The front bearing of a servo motor must not move along its seat. Design the part that holds its outer ring from behind; 40,000 a year.

Take the bearing's rear face as zero and measure rearward. The bearing is 30 x 62 x 16 mm; its outer ring is solid from 51.7 mm diameter outward, and everything inside that is seal or turns. The housing offers three M4 threads, 120° apart on a 71 mm circle, in bosses whose faces lie at -0.2 mm. The threads are 9.2 mm deep and blind.

A rotating ring of 80 mm diameter passes at 5.5 mm, and the coils' insulation stands round the space at 84.7 mm diameter. The shaft's 343 N thrust, less 145 N of bearing preload, leaves about 200 N pushing the bearing rearward. It runs dry, at around 85 °C.

A flat ring does this, and at this volume it is blanked from S355 sheet, then drilled and countersunk in a jig and zinc plated.

The bore is 55 mm, so the ring laps the bearing's outer ring by 3.5 mm and stays off the seal. The outside is 82 mm, enough to surround the screws on their 71 mm circle and still 1.3 mm inside the coils' insulation.

The bosses stop 0.2 mm short of the bearing, so the screws pull the ring onto the bearing before it can touch them. That makes it a clamp and not just a stop. The thrust itself is small, about 67 N a screw.

Thickness is limited by the rotating ring: 4 mm leaves 1.5 mm of air. No screw head fits in that, so the 4.5 mm holes are countersunk to 9 mm and the heads lie flush. The countersinks also centre the ring.

The model, in build123d:

```python
"""Bearing retainer. Screwed on from inside, before the rotor goes in; its countersinks centre it."""

import math
from build123d import *

SHOULDER_D = 55
RETAINER_D = 82
RETAINER_T = 4
RETAINER_PCD = 71
RETAINER_SINK = 9
RETAINER_ANGLES, RETAINER_HOLE = (90, 210, 330), 4.5


def polar(radius, angle):
    return radius * math.cos(math.radians(angle)), radius * math.sin(math.radians(angle))


def around(radius, angles):
    return [polar(radius, a) for a in angles]


RETAINER_SCREWS = around(RETAINER_PCD / 2, RETAINER_ANGLES)


def ring(bore, outside, length):
    with BuildPart() as part:
        with BuildSketch():
            Circle(outside / 2)
            Circle(bore / 2, mode=Mode.SUBTRACT)
        extrude(amount=length)
    return part.part


with BuildPart() as part:
    add(ring(SHOULDER_D, RETAINER_D, RETAINER_T))
    with Locations((0, 0, RETAINER_T)), Locations(RETAINER_SCREWS):
        CounterSinkHole(RETAINER_HOLE / 2, RETAINER_SINK / 2, counter_sink_angle=90)

result = part.part
```
